This is the moving jaw of a pipe wrench for 33.4 to 88.9 mm steel pipe. Take the nut's bearing face on the shank axis as datum, x toward the tail, y toward the handle.

The jaw's shank slides in a passage 18.2 mm wide across z, between guide faces at y = -15.6 and +16.0, and must not turn there. A ring nut, 25.4 mm wide with a 1 1/4-5 Acme thread, lies between x = 0 and 31 and moves it. The fixed jaw's teeth, 30 mm wide, run from (-73, -26) to (-68, -66). The jaw must close onto them and open to the largest pipe with the nut still fully engaged.

On the smallest pipe the teeth take 20 kN away from the fixed jaw and 13.5 kN toward the mouth, at y = -48. On the return stroke the pipe must slip over them. Wet, gritty sites. We need 6,000 a year.

The load tries to unbend a hook, so I forge it in 42CrMo4, with the grain following the bend, and temper it to about 35 HRC. At the neck, 17 mm from the tooth face toward the tail, bending and pull together give about 350 MPa, far below yield.

The shank is 17 mm thick and flat, which stops it turning in the passage. Only its two edges carry the Acme thread. They are ground to 31.0 mm across, which gives each crest a flat 6.9 mm wide to slide and bear on. Sunk panels leave a 7 mm web along the middle, where the metal does little in bending.

The tail reaches x = 112 when the gap at the teeth is about 24 mm. That leaves some 19 mm of travel beyond the largest pipe before the tail is flush with the nut.

The teeth stand at 4 mm pitch on a raised pad about 30 mm wide. They lean toward the shank, so they bite on the working stroke and slip on the return. Only they are induction hardened, to about 55 HRC.

CAD program (CadQuery, mm):

```python
"""Hook jaw."""

import math
import cadquery as cq

HOOK_ANGLE = 2
FORGE_DRAFT = 7
STOCK = 1
MAJOR, LEAD, FLANKS, ROOT_D, ROOT_FLAT = 31.75, 5.08, 29, 26.2, 1.9
TURNED_FROM, THREAD_START, THREAD_TURNS = -40, -23, 26  # its start lies in the housing
TEETH, TOOTH_PITCH, TOOTH_LEAN, TOOTH_ROOT, TOOTH_RUNOUT = 12, 4, 30, 0.5, 9.5
NOSE, TAIL, NECK_Y, BLANK_Y = -130, 112, 15.7, MAJOR / 2 + STOCK
SHANK_Y, DRESSED_FROM, WHEEL_R = 15.5, -70, 15  # both edges are ground along the flash line, which gives each crest a flat to bear on
SHANK = [(-37, NECK_Y, 20), (-30, BLANK_Y, 20), (TAIL, BLANK_Y, 16.5)]
HOOK = [(NOSE, NECK_Y, 40), (NOSE, -51.5, 72), (-107, -78, 6), (-99, -68, 6), (-97, -21.5, 3), (-77, -NECK_Y, 50)]
HOOK_TEETH = cq.Location((-94, -26.5, 0), (0, 0, 1), -HOOK_ANGLE)
JAW_PAD = [(2.5, 15, 8.5), (-15.5, 15, 8.5), (-15.5, -50.5, 6), (2.5, -52, 6)]  # from the first tooth
LAND = [(-79, 13, 12.5), (-15, 12, 5)]
PANELS = [(-72.5, 7.5, 7), (69.5, 7.5, 2.5)], [(73.5, 7.5, 7), (103, 7.5, 7)]
PANEL_Z, NECK_Z, SHANK_Z, JAW_Z = 3.5, 8.2, 8.5, 15
HOOK_CROWN = [(-46, NECK_Z, 40), (-83, NECK_Z, 30), (-108, 12, 40), (NOSE - 5, 7, 0)]  # x, z, radius
CENTRE_D, CENTRE_SINK, CENTRE_DEPTH = 2.5, 5, 4  # for the tailstock
EDGE_R = 3.5


def tan(angle):
    return math.tan(math.radians(angle))


def placed(place, rows):
    return [(*(place * cq.Location((x, y, 0))).toTuple()[0][:2], r) for x, y, r in rows]


def mirrored(rows, axis_y=0):
    return [(x, axis_y - y, r) for x, y, r in rows] + [(x, axis_y + y, r) for x, y, r in reversed(rows)]


def corners(rows):
    """Each corner with its radius and the directions to the corners before and after it."""
    points = [cq.Vector(x, y, 0) for x, y, _ in rows]
    for k, point in enumerate(points):
        before = (points[k - 1] - point).normalized()
        after = (points[(k + 1) % len(points)] - point).normalized()
        yield point, rows[k][2], before, after


def outline(rows, plane="XY", z=0):
    """A closed polyline with a radius at each corner."""
    arcs = []
    for point, r, before, after in corners(rows):
        length = r / math.tan(before.getAngle(after) / 2)
        start, end = point + before * length, point + after * length
        arcs.append(((start.x, start.y), (end.x, end.y), r))
    sketch = cq.Workplane(plane).workplane(offset=z).moveTo(*arcs[0][1])
    for start, end, r in arcs[1:] + arcs[:1]:
        sketch = sketch.lineTo(*start)
        if r:
            sketch = sketch.tangentArcPoint(end, relative=False)
    return sketch.close()


def inset(rows, distance):
    """A counterclockwise outline moved inward, each arc about its own centre."""
    moved = []
    for point, r, before, after in corners(rows):
        n1, n2 = cq.Vector(before.y, -before.x, 0), cq.Vector(-after.y, after.x, 0)
        corner = point + (n1 + n2) * (distance / (1 + n1.dot(n2)))
        convex = n1.cross(n2).z > 0
        moved.append((corner.x, corner.y, r - distance if convex else r + distance))
    return moved


def boss(rows, z0, z1, taper, edge=0):
    """A drafted body that narrows from its outline at z0 to z1, where its edge is rounded."""
    end = inset(rows, abs(z1 - z0) * tan(taper))
    body = cq.Workplane(obj=cq.Solid.makeLoft([outline(rows, z=z0).val(), outline(end, z=z1).val()], True))
    if edge:
        body = body.faces(">Z" if z1 > z0 else "<Z").edges().fillet(edge)
    return body


def rim(half, taper):
    """The edges where the drafted wall of a half meets its side."""
    walls = half.faces().filter(lambda f: abs(f.normalAt().z - math.sin(math.radians(taper))) < 0.005)
    return walls.edges().filter(lambda e: e.BoundingBox().zmin > 1)


def seam(half, body):
    """The half joined with a body, at the edges where they meet above the parting."""
    old = cq.Compound.makeCompound(half.edges().vals() + body.edges().vals())

    def is_new(edge):
        middle = edge.positionAt(0.5)
        return middle.z > 1 and cq.Vertex.makeVertex(*middle.toTuple()).distance(old) > 1e-3

    return half.union(body).edges().filter(is_new)


def thread_groove(root_d, mouth_d):
    """One turn of the Acme groove about x, starting on the +z side."""
    half = ROOT_FLAT / 2 + abs(mouth_d - root_d) / 2 * tan(FLANKS / 2)
    path = cq.Wire.makeHelix(LEAD, LEAD, root_d / 2)
    groove = (
        cq.Workplane("XZ")
        .polyline([(root_d / 2, -ROOT_FLAT / 2), (mouth_d / 2, -half), (mouth_d / 2, half), (root_d / 2, ROOT_FLAT / 2)])
        .close()
        .sweep(path, isFrenet=True)
    )
    return groove.val().moved(cq.Location(cq.Plane((0, 0, 0), (0, 0, 1), (1, 0, 0))))


def tooth_roots():
    """From the first tip; the teeth point to +x and their steep flanks look to +y."""
    lean = math.radians(TOOTH_LEAN)
    back = TOOTH_PITCH * math.cos(lean)
    return [(-back * math.sin(lean), -back * math.cos(lean) - k * TOOTH_PITCH) for k in range(TEETH - 1)]


def tooth_gaps():
    roots, lean = tooth_roots(), math.radians(TOOTH_LEAN)
    run_x, run_y = TOOTH_RUNOUT * math.sin(lean), TOOTH_RUNOUT * math.cos(lean)
    first = (roots[0][0] + run_x, roots[0][1] + run_y)
    last = (-run_x, (1 - TEETH) * TOOTH_PITCH - run_y)
    saw = [row for k, root in enumerate(roots, 1) for row in ((*root, TOOTH_ROOT), (0, -k * TOOTH_PITCH, 0))]
    return [(*first, 0), *saw, (*last, 0), (first[0], last[1], 0)]


def hook_forging(grinding_stock=0):
    flat = SHANK_Z + grinding_stock
    crown = [(NOSE - 5, 0, 0), (TAIL + 5, 0, 0), (TAIL + 5, flat, 0), (THREAD_START - 3, flat, 40), *HOOK_CROWN]
    hook = outline(crown, "XZ").extrude(TAIL, both=True)
    hook = hook.intersect(boss(HOOK + mirrored(SHANK), 0, JAW_Z, FORGE_DRAFT))
    hook = rim(hook, FORGE_DRAFT).fillet(EDGE_R)
    hook = hook.union(boss(mirrored(LAND), 0, flat, FORGE_DRAFT, edge=1))
    jaw_pad = boss(placed(HOOK_TEETH, JAW_PAD), 0, JAW_Z + grinding_stock, FORGE_DRAFT, edge=1)
    hook = seam(hook, jaw_pad).fillet(2)
    for panel in PANELS:
        hook = hook.cut(boss(mirrored(panel), flat, PANEL_Z, taper=10, edge=1.5))
    return hook.union(hook.mirror("XY"))


groove = thread_groove(ROOT_D, MAJOR + 1)
hook = hook_forging().cut(outline(placed(HOOK_TEETH, tooth_gaps())).extrude(JAW_Z + 1, both=True))
hook = hook.copyWorkplane(cq.Workplane("YZ", origin=(TAIL, 0, 0))).cskHole(CENTRE_D, CENTRE_SINK, 90, depth=CENTRE_DEPTH)

# both edges are turned to the thread's diameter
hook = hook.cut(
    cq.Workplane("YZ", origin=(TURNED_FROM, 0, 0)).circle(MAJOR).circle(MAJOR / 2).extrude(TAIL - TURNED_FROM)
)
hook = hook.cut(
    cq.Workplane("XY")
    .pushPoints([(THREAD_START + k * LEAD, 0) for k in range(THREAD_TURNS)])
    .eachpoint(lambda place: groove.moved(place))
)

# flats along both edges
hook = hook.cut(
    cq.Workplane("XY")
    .pushPoints([(DRESSED_FROM - WHEEL_R + TAIL - NOSE, -SHANK_Y - WHEEL_R), (TAIL, SHANK_Y + WHEEL_R)])
    .slot2D(2 * (TAIL - NOSE), 2 * WHEEL_R)
    .extrude(SHANK_Z, both=True)
)

result = hook
```
